The lifting slide of a dispenser runs in front of an upright plate, but its lead screw stands behind it. Your part joins the two through a window in the plate.

Datum: the slide's rear seat, y back from there, x from the screw's centreline. The seat has two 4.5 mm holes at x ±7 on one level, 5 mm above the face that the nut's flange lies on. The window is 28 mm wide, in a plate from y 12 to y 20; at each end of the travel its edge is 6.5 mm beyond the holes' level. The screw's axis is at y 44.

The brass nut has a 10.2 mm barrel, 11.5 long, and a 22 mm flange with two 3.5 mm holes at x ±8. The flange goes underneath. At the top of the travel the motor's shelf is 12.5 mm above the flange's seat. The nut must be able to find the screw's line before it is fixed.

A 3 mm upright pin on your part, at x 0, y 4, trips the home switch. The peak force is 120 N up or down at the screw. 500 a year.

The force acts 44 mm behind the seat, so this is a short cantilever. A block of 6061 aluminium 24 mm wide passes the 28 mm window with 2 mm each side. The barrel is 11.5 mm long under a 12.5 mm gap, so 10 mm is thick enough to hold it and stays below its end. With the two holes at mid-thickness, that leaves 1.5 mm to the window's edge at each end of the travel.

At the pin's hole, 40 mm from the screw, 120 N gives 4,800 N mm. With 21 mm of width left the stress is about 14 MPa.

The nut's hole is 10.8 mm for the 10.2 mm barrel. The flange's 3.5 mm holes then set the limit: the nut can float 0.25 mm all round and settle on the screw before its two M3 screws are tightened. A rigid fit would push the screw sideways.

Two M4 threads, 9.5 mm deep, enter the front face. The flag pin's hole is reamed 0.02 mm under size for a press fit. The part is milled from plate, with the rear corners rounded to 8 mm.

The model, in build123d:

```python
"""Nut arm. The origin isn't the brief's datum: here the slide's seat is at y 140, the screw's axis at x 26, y 184, and the flange's seat at z 5.5."""

import math
from build123d import *

UP = (0, 0, 1)
DOWN = (0, 0, -1)
FRONT = (0, -1, 0)
REAR = (0, 1, 0)
RIGHT = (1, 0, 0)
CUT = Mode.SUBTRACT
PITCH = {2.5: 0.45, 3: 0.5, 4: 0.7}  # ISO coarse threads
LEAD_IN = 0.4  # chamfer at the mouth of a seat
PRESS = 0.02


def seats(way, level, *points):
    """Places on a face that looks along way; the points are given in the two other axes, in the order x, y, z."""
    k = [abs(v) for v in way].index(1)
    return [Plane(origin=(*p[:k], level, *p[k:]), z_dir=way).location for p in points]


def lean(run, angle):
    return run * math.tan(math.radians(angle))


BULKHEAD_Y = 152
SENSOR_BEAM = 8
Z_RAIL = dict(length=114, width=9, height=6.5, pitch=20, sink=3.5, top=10, gap=2, body=(39.9, 20), holes=(16, 15), deep=3)
SLIDER_REAR = BULKHEAD_Y - Z_RAIL["top"]
SLIDER_FRONT = SLIDER_REAR - 10
Z_SCREW_X = 26
Z_SCREW_Y = 184
NUT_ARM_Z = (5.5, 15.5)
NUT_ARM_FRONT = 140
NUT_ARM_SEATS = seats(FRONT, SLIDER_FRONT + 4.5, (Z_SCREW_X - 7, sum(NUT_ARM_Z) / 2), (Z_SCREW_X + 7, sum(NUT_ARM_Z) / 2))
Z_NUT_SEATS = seats(DOWN, NUT_ARM_Z[0] - 3.5, (Z_SCREW_X - 8, Z_SCREW_Y), (Z_SCREW_X + 8, Z_SCREW_Y))
Z_FLAG = seats(UP, NUT_ARM_Z[1], (Z_SCREW_X, BULKHEAD_Y - SENSOR_BEAM))


def sketch(axis, level, points):
    """An outline square to an axis, in the two other axes; a third number rounds that corner."""
    plane = {"x": Plane.YZ.offset(level), "y": Plane.XZ.offset(-level), "z": Plane.XY.offset(level)}[axis]
    with BuildSketch(plane) as outline:
        Polygon(*[p[:2] for p in points], align=None)
        for u, v, radius in [p for p in points if len(p) == 3 and p[2] > 0]:
            fillet(outline.vertices().sort_by_distance((u, v, 0))[0], radius)
    return outline.sketch


def inset(points, by):
    """The outline moved inward all round, with its corner radii."""
    corners = [Vector(*p[:2]) for p in points]
    runs = [(b - a).normalized() for a, b in zip(corners, corners[1:] + corners[:1])]
    sense = math.copysign(1, sum(a.cross(b).Z for a, b in zip(corners, corners[1:] + corners[:1])))
    moved_points = []
    for point, corner, before, after in zip(points, corners, runs[-1:] + runs, runs):
        place = corner + (before + after).rotate(Axis.Z, 90 * sense) * by / (1 + before.dot(after))
        radius = point[2] - by * math.copysign(1, sense * before.cross(after).Z) if point[2:] and point[2] else 0
        moved_points.append((place.X, place.Y, radius))
    return moved_points


def prism(axis, start, end, points, draft=0, mode=Mode.ADD):
    """Extrudes an outline from start to end; with draft it narrows toward the end, with a negative one it widens."""
    if draft:
        loft([sketch(axis, start, points), sketch(axis, end, inset(points, lean(abs(end - start), draft)))], ruled=True, mode=mode)
    else:
        extrude(sketch(axis, start, points), end - start, dir={"x": RIGHT, "y": REAR, "z": UP}[axis], mode=mode)


def peg(places, d, length, start=0, draft=0, mode=Mode.ADD):
    """A round feature that begins start below each place and goes down by length."""
    end_d = d - 2 * length * math.tan(math.radians(draft))
    with Locations(*[place * Pos(0, 0, -start - length / 2) for place in places]):
        if draft:
            Cone(end_d / 2, d / 2, length, mode=mode)
        else:
            Cylinder(d / 2, length, mode=mode)


def bore(places, d, depth, start=0, lead=0):
    peg(places, d, depth, start, mode=CUT)
    if lead:
        peg(places, d + 2 * lead, lead, start, draft=45, mode=CUT)


def tapped(places, size, depth, start=0):
    """A blind thread, drilled three pitches deeper."""
    bore(places, size, depth, start)
    bore(places, round(size - PITCH[size], 2), depth + 3 * PITCH[size], start)


with BuildPart() as arm:
    prism("z", *NUT_ARM_Z, [(Z_SCREW_X - 12, NUT_ARM_FRONT), (Z_SCREW_X + 12, NUT_ARM_FRONT), (Z_SCREW_X + 12, Z_SCREW_Y + 12, 8), (Z_SCREW_X - 12, Z_SCREW_Y + 12, 8)])
    bore(seats(DOWN, NUT_ARM_Z[0], (Z_SCREW_X, Z_SCREW_Y)), 10.8, 10, lead=LEAD_IN)  # the nut finds the screw's line before it is tightened
    bore(Z_NUT_SEATS, 3, 14)
    bore(Z_FLAG, 3 - PRESS, 10)
    tapped(NUT_ARM_SEATS, 4, 9.5, 3.5)

result = arm.part
```
